Two pins carry the tilting mast of a plastering robot, one at each side, and each is fixed in an arm of the mast and turns in a bush. Measured outward from the arm's outer face, the bush has a 20 mm bore and runs from 0.5 to 25.5 mm; its housing ends at 53.5 mm. The arm is 12 mm thick with a reamed 16 mm hole and can be reached from its inner side. The mast tilts 3° each way, slowly. Weight, mortar, drag and the pull of the stay add up to 1.4 kN on a pin. Cement dust is about, and 400 pins are needed a year.

The pin is a short cantilever, loaded at the middle of the bush, 13 mm from the arm. That gives 1,400 N × 13 mm = 18 N m at the shoulder. The 16 mm section there, less its threaded hole, sees about 48 MPa, which is low for C45.

- The seat in the arm is 15.98 mm in diameter and 11.5 mm long, 0.5 mm shorter than the arm is thick. An M8 screw with a large washer in the end therefore clamps the arm against the shoulder.
- The bearing seat is 19.96 mm in diameter. Pressure in the bush is 1,400 / (20 × 25) = 2.8 MPa.
- It is 50 mm long and ends 3.5 mm inside the housing, with a chamfer to lead it in.

Both seats are turned in one chucking, so they run true to each other. Zinc plating keeps off rust.

The part in build123d (millimetres):

```python
"""Pivot pin."""

from build123d import *

Z = Vector(0, 0, 1)
PITCH = {3: 0.5, 4: 0.7, 5: 0.8, 6: 1, 8: 1.25, 10: 1.5, 12: 1.75, 16: 2}
HIGH = (Align.CENTER, Align.CENTER, Align.MAX)
CUT = Mode.SUBTRACT


def on(point, up, x=None):
    """A place whose z axis is up."""
    return Location(Plane(Vector(point), x_dir=x, z_dir=up))


def drill(d, depth, *places):
    with Locations(*places):
        Cylinder(d / 2, depth, align=HIGH, mode=CUT)


def tap(d, depth, *places):
    """A blind thread, its core hole two pitches deeper, and the drill's point."""
    core, deep = round(d - PITCH[d], 1) / 2, depth + 2 * PITCH[d]
    drill(d, depth, *places)
    drill(2 * core, deep, *places)
    with Locations(*[at * Pos(0, 0, -deep) for at in places]):
        Cone(0, core, 0.6 * core, align=HIGH, mode=CUT)


def outline(points):
    """A face through (u, v) corners; a third number rounds that corner."""
    face = Face(Wire.make_polygon([p[:2] for p in points]))
    for u, v, radius in (p for p in points if len(p) == 3):
        face = face.fillet_2d(radius, [face.vertices().sort_by_distance((u, v, 0))[0]])
    return face


def turned(points, place=Pos(), mode=Mode.ADD):
    """Revolves (radius, z) corners about the z axis of the place."""
    revolve(place * (Plane.XZ * outline(points)), Axis.Z.located(place), mode=mode)


PIVOT_PIN_PROFILE = [(0, -11.5), (7.5, -11.5), (7.99, -11), (7.99, 0), (9.48, 0), (9.98, 0.5), (9.98, 49), (9, 50), (0, 50)]

with BuildPart() as pin:
    turned(PIVOT_PIN_PROFILE)
    tap(8, 17, on((0, 0, -11.5), -Z))

result = pin.part
```
